- Links a thumb slider on top of a prosthetic forearm to the elbow's lock bolt inside.
- Datum: the bolt's tail end, on its axis. "Back" is toward the elbow.
- Bolt: 4 mm tail with an upright slit, 1.6 mm wide and 9.7 mm long; cross holes for 1.5 mm pins 2.5 and 7 mm back.
- The bolt's guide ends 11.5 mm back.
- Shell: about 39 mm above the bolt, wall 1.7 mm, with a slot 1.8 mm wide from 15.5 mm ahead to 9.5 mm back.
- Slider: sits on the shell, tilted 4.6° with its back end higher, with a pocket 12.3 mm long, 1.6 mm wide and 3.9 mm high, falling to 2.7 mm at both ends, centred 3.5 mm back. Its 1.5 mm pin is 41.7 mm up.
- Motion: 10 mm ahead to unlock, from the locked position given here; stopped at both ends by this part.
- Thumb force: up to 20 N.
- 1,000 needed yearly.

Everything this part meets is a narrow upright slot, so a flat plate does the job. I cut it by laser from 1.5 mm 7075 aluminium, which passes the 1.6 mm slit and the 1.8 mm slot, and drill three holes for the pins.

The stem is 9.5 mm wide. With 20 N on the slider, 42 mm above the bolt, it bends with 0.84 N m, or about 37 MPa just above the bolt's pins. Two pins in the bolt stop it from tipping.

At the shell the plate widens to 15 mm. In a slot 25 mm long that leaves exactly the 10 mm of travel, and the plate's own edges are the stops. They act at the height of the shell, close under the thumb, so a hard push doesn't lever on the bolt. The top is a low, tilted tang that fills the slider's pocket and takes its pin.

The part in CadQuery (millimetres):

```python
"""Release arm. Joins the slider to the bolt right under it. It stops at both ends of the slot, in line with the thumb's push.

Drawn flat: x runs back and y up, both from the elbow's axis. The bolt's tail end, on its axis, is at (-109.5, -7, 0.75)."""

import math
import cadquery as cq

BOLT_Z = -7
LOCK_TRAVEL = 10
BOLT_END = -109.5
BOLT_PIN_XS, SPRING_PIN_D = (-102.5, -107), 1.5
SLIDER_X, SLIDER_Z, SLIDER_TILT = -106, 32.8, 4.6
SLIDER_PIN_Z = 1.9
TANG_L = 12
ARM_T = 1.5
SLOT_FRONT = -125
SLOT_BACK = SLIDER_X + TANG_L / 2


def polar(r, angle):
    return r * math.cos(math.radians(angle)), r * math.sin(math.radians(angle))


def plus(a, b):
    return a[0] + b[0], a[1] + b[1]


def turn(p, angle):
    return plus(polar(p[0], angle), polar(p[1], angle + 90))


def on_slider(x, z):
    return plus((SLIDER_X, SLIDER_Z), turn((x, z), SLIDER_TILT))


ARM_PINS = [(x, BOLT_Z) for x in BOLT_PIN_XS] + [on_slider(0, SLIDER_PIN_Z)]
TANG_H, TANG_EDGE = 4, 2.6

stop, half, foot = SLOT_FRONT + LOCK_TRAVEL, TANG_L / 2, BOLT_Z - 3.5
tang = [(*on_slider(x, z), r) for x, z, r in ((half, -0.3, 0), (half, TANG_EDGE, 0.5), (0, TANG_H, 8), (-half, TANG_EDGE, 0.5), (-half, -0.3, 0))]
# (x, y, r) is a corner rounded to r
corners = [
    (SLOT_BACK, foot, 1),
    *tang,
    (stop, on_slider(stop - SLIDER_X, -0.3)[1], 0),
    (stop, 27.5, 0.5),
    (BOLT_END, 24, 3),
    (BOLT_END, foot, 1),
]

arm = cq.Workplane("XY").polyline([(x, y) for x, y, r in corners]).close().extrude(ARM_T)
for x, y, r in corners:
    if r:
        arm = arm.edges("|Z").edges(cq.selectors.NearestToPointSelector((x, y, ARM_T / 2))).fillet(r)

arm = arm.faces(">Z").workplane(origin=(0, 0, 0)).pushPoints(ARM_PINS).hole(SPRING_PIN_D)

result = arm
```
